Design the wheel that drives the rubber track of a 2.8 t mulcher.

The track has steel cores at 86 mm pitch. Between them are windows 49 mm long and 30 mm wide, through a belt 34 mm thick, and the belt bends about its mid-thickness. Sixteen windows go round the wheel. All sizes start from the wheel's axis: the gearbox drum is 205 mm across, and behind the wheel it has a flange of 270 mm with eight M12 threads on a 240 mm circle.

Peak torque is 3,050 Nm in both directions, at up to 102 rpm. Sand and stones are ground between wheel and cores all day. A rental yard must be able to change the wheel with hand tools, without opening the gearbox. 300 a year.

Sand decides the material. Wear steel of 450 HB comes hard from the mill and can be laser cut to final shape, so the teeth need neither milling nor hardening.

Sixteen pitches of 86 mm give a pitch radius of 219 mm. Half the belt's thickness less, the belt lies on a rim of 202 mm. The teeth reach 230 mm and so stay 6 mm inside the belt's outer face. At the rim a tooth is about 38 mm long, and it tapers to 20 mm with 6 mm radii, so that its tip enters and leaves freely. The cores set the length of its root: the window is 49 mm long only where the belt is straight. Round the wheel each core tilts 22.5° from the next, and at the rim, 17 mm inside the line about which the belt bends, the window closes to 49 - 2 × 17 × tan 11.25° = 42 mm. A tooth of 42 mm would have no play there and would bind on the cores, with sand all the more; 38 mm leaves 2 mm at each end. The plate is 25 mm thick, which leaves 2.5 mm on each side.

If one tooth took the whole pull, 3,050 / 0.219 = 13.9 kN, its root would bear 13,900 × 17 / (25 × 38² / 6) = 39 MPa.

The 205.8 mm bore slips over the drum, and eight 13.5 mm holes take the screws from outside.

The model, in CadQuery:

```python
"""Sprocket."""

import cadquery as cq

CLEAR = {3: 3.4, 4: 4.5, 6: 6.6, 8: 9, 10: 11, 12: 13.5, 16: 17.5, 20: 21}  # ISO 273 clearance holes
PLATE_PLAY = 0.8
SPROCKET_R = 202
SPROCKET_TEETH = 16
WHEEL_T = 25
SPROCKET_TOOTH = [(195, -21), (230, -10), (230, 10), (195, 21)]  # 38 long at the rim, where the track's window closes to 42
TOOTH_TIP_R = 6
DRUM_D = 205
SPROCKET_PCD = 240
DRIVE_SCREWS = 8

tooth = (
    cq.Workplane("XY")
    .polyline(SPROCKET_TOOTH)
    .close()
    .extrude(WHEEL_T / 2, both=True)
    .edges("|Z and >X")
    .fillet(TOOTH_TIP_R)
)

sprocket = cq.Workplane("XY").circle(SPROCKET_R).extrude(WHEEL_T / 2, both=True)
for k in range(SPROCKET_TEETH):
    sprocket = sprocket.union(tooth.rotate((0, 0, 0), (0, 0, 1), k * 360 / SPROCKET_TEETH))

sprocket = (
    sprocket.faces(">Z")
    .workplane(origin=(0, 0, 0))
    .hole(DRUM_D + PLATE_PLAY)
    .faces(">Z")
    .workplane(origin=(0, 0, 0))
    .polarArray(SPROCKET_PCD / 2, 180 / DRIVE_SCREWS, 360, DRIVE_SCREWS)
    .hole(CLEAR[12])
)

result = sprocket
```
